The open end of a robot's steel beam faces the operator and needs a smooth closure with no screws showing on its end face.

What it meets, measured from the beam's end and centre:
- The beam is 203.2 mm wide and 88.9 mm high outside, with 8 mm corners. The closure should continue that outline, and a flat tray lies across its top, so nothing may rise above the beam.
- A sheet bracket reaches out of the beam. Its flat web, 2.66 mm thick, 190.4 mm wide and 66 mm high, faces outward 83 mm beyond the beam's end.
- The web has two 4.8 mm holes at mid-height, 60 mm either side of centre, reachable from behind before the bracket is fitted.

It carries no load except knocks and a leaning hand. The air is warm and oily. We need 300 a year for at least five years.

The hidden fixing settles the process. Screws must come from behind the bracket into solid bosses, which a vacuum-formed cap can't have. ABS moulded in a plain two-part tool gives shell and bosses in one shot, and 1,500 pieces share the tool.

Two bosses, 14 mm long, rise from the inside of the end face and rest on the bracket's web. With the 3 mm wall they set the length: 83 + 14 + 3 = 100 mm. Their tapered holes, 3.4 to 3.1 mm, take 4.2 mm tapping screws. A 13 mm screw bites about 10 mm after passing the web.

The rim matches the beam's 203.2 x 88.9 mm and its 8 mm corners. With rounder corners of 14 mm, the steel's edge would stand 2.5 mm proud of the cap at each one, where a hand can catch it. From there all sides draw in by 1 degree, inside and out, so the part leaves the tool, the wall stays even and the top stays below the tray. Beside the web this still leaves nearly 2 mm on each side. The outer edges of the end face are rounded to 5 mm for hands and knocks.

The model, in CadQuery:

```python
"""Beam cap."""

import cadquery as cq

beam_w = 203.2
beam_h = 88.9
beam_side = beam_w / 2
end_cap_l, end_cap_wall, end_cap_r, end_cap_boss, end_cap_boss_x, mould_draft = 100, 3, 8, 14, 60, 1  # the rim has the beam's corners


def beam_cap_form(inset):
    """The cap filled, or with its wall as inset the room in it."""
    half_w, half_h = beam_side - inset, beam_h / 2 - inset
    section = cq.Sketch().rect(2 * half_w, 2 * half_h).vertices().fillet(end_cap_r - inset).reset()
    return (
        cq.Workplane("XZ")
        .placeSketch(section)
        .extrude(end_cap_l - inset, taper=mould_draft)
        .faces("<Y")
        .edges()
        .fillet(end_cap_r - 3 - inset)
    )


def boss_cones(r_floor, r_top):
    """A cone at each boss, from the cap's floor towards its rim."""
    cone = cq.Solid.makeCone(r_floor, r_top, end_cap_boss, dir=cq.Vector(0, 0, -1))
    return (
        cq.Workplane("XZ", origin=(0, end_cap_wall - end_cap_l, 0))
        .pushPoints([(i * end_cap_boss_x, 0) for i in (-1, 1)])
        .eachpoint(cone, useLocalCoordinates=True)
    )


result = (
    beam_cap_form(0)
    .cut(beam_cap_form(end_cap_wall))
    .union(boss_cones(4.2, 4))
    .cut(boss_cones(1.55, 1.7))
)
```
